- Guides a sprung plunger that holds returning pallets until a cable pulls it down.
- Datum: the plunger's axis, and a level from which heights count.
- Plunger: 24.9 across, from +76 down to −31, then a stem 12 across to −59. An M6 rod goes on to −112.
- Spring: 20 outside, 59 long when fitted, under the plunger's shoulder.
- A lock nut on the rod, its top at −100, limits the rise. It must be fitted and set with a spanner from the side.
- Travel: 28 down. The cable's M6 adjuster lies on the axis below and reaches up to −146.
- Mount: a flat plate, 25 behind the axis, with M8 screws 56 to each side at +8.
- Knock: 300 N along the track, at +65.
- 40 a year.

Bore, nut seat and cable adjuster must share one axis, so I make them in one block of 6061, 50 mm thick. At 40 a year it is milled from plate, half the depth from each side, then bored.

The 25 mm bore runs from the top at +25 to a floor at −90, where the 59 mm spring stands. The raised plunger keeps 56 mm of guide, over twice its diameter. The 300 N knock acts 40 above the bore's mouth, so the bore answers at the plunger's lower end, at −31, with about 300 x 40 / 56 = 214 N, and at its mouth with 300 + 214 = 514 N.

The floor is 10 mm thick with a 6.6 mm hole for the rod, and the nut bears under it at −100. Below is a window 48 mm high, open at one side for the spanner. The rod's end sinks to −140 and stays 6 clear of the adjuster, which screws into a 12 mm foot. A 12 mm spine joins the foot to the body. Ears reach out to the two M8 screws.

The model, in FreeCAD:

```python
"""Stop housing. Drawn flat: x along the track, y up."""

import FreeCAD as App
import Part
from FreeCAD import Vector

LEAD_IN = 0.5
CLEAR = {4: 4.5, 5: 5.5, 6: 6.6, 8: 9, 10: 11, 12: 13, 16: 17}
PLUNGER_D = 25
HOUSING_T, HOUSING_HALF, HOUSING_TOP, HOUSING_FLOOR, HOUSING_NECK, HOUSING_FOOT = 50, 35, 25, -90, -100, (-148, -160)
EAR_X = 56
EAR_H = 8
Y = Vector(0, 1, 0)


def rims(piece, d):
    """The edges of the holes of diameter d."""
    return [e for e in piece.Edges if isinstance(e.Curve, Part.Circle) and abs(2 * e.Curve.Radius - d) < 0.01]


def uprights(piece):
    """The edges along z, which are centred on z = 0."""
    return [e for e in piece.Edges if abs(e.CenterOfMass.z) < 0.01]


h, top = HOUSING_HALF, HOUSING_TOP
outline = [(-h, HOUSING_FOOT[1]), (h, HOUSING_FOOT[1]), (h, HOUSING_FOOT[0]), (12 - h, HOUSING_FOOT[0]), (12 - h, HOUSING_NECK), (h, HOUSING_NECK),
           (h, -25), (EAR_X + 12, -5), (EAR_X + 12, top), (-EAR_X - 12, top), (-EAR_X - 12, -5), (-h, -25)]
points = [Vector(x, y, -HOUSING_T / 2) for x, y in outline]
housing = Part.Face(Part.makePolygon(points + points[:1])).extrude(Vector(0, 0, HOUSING_T))

corners = [e for e in uprights(housing)
           if abs(e.CenterOfMass.x) > EAR_X + 0.01
           or abs(e.CenterOfMass.x - (12 - h)) < 0.01
           or abs(e.CenterOfMass.y + 25) < 0.01]
housing = housing.makeFillet(9, corners)
heel = Vector(-h, HOUSING_FOOT[1], 0)
housing = housing.makeFillet(20, [e for e in uprights(housing) if e.CenterOfMass.distanceToPoint(heel) < 0.01])

for x in (-EAR_X, EAR_X):
    housing = housing.cut(Part.makeCylinder(CLEAR[8] / 2, HOUSING_T, Vector(x, EAR_H, -HOUSING_T / 2)))

housing = housing.cut(Part.makeCylinder(PLUNGER_D / 2, top - HOUSING_FLOOR, Vector(0, HOUSING_FLOOR, 0), Y))
housing = housing.cut(Part.makeCylinder(CLEAR[6] / 2, top - HOUSING_NECK, Vector(0, HOUSING_NECK, 0), Y))
mouth = max(rims(housing, PLUNGER_D), key=lambda e: e.CenterOfMass.y)
housing = housing.makeChamfer(LEAD_IN, [mouth])

# M6 for the cable adjuster
housing = housing.cut(Part.makeCylinder(6 / 2, HOUSING_FOOT[0] - HOUSING_FOOT[1], Vector(0, HOUSING_FOOT[1], 0), Y))

result = housing
Part.show(result)
```
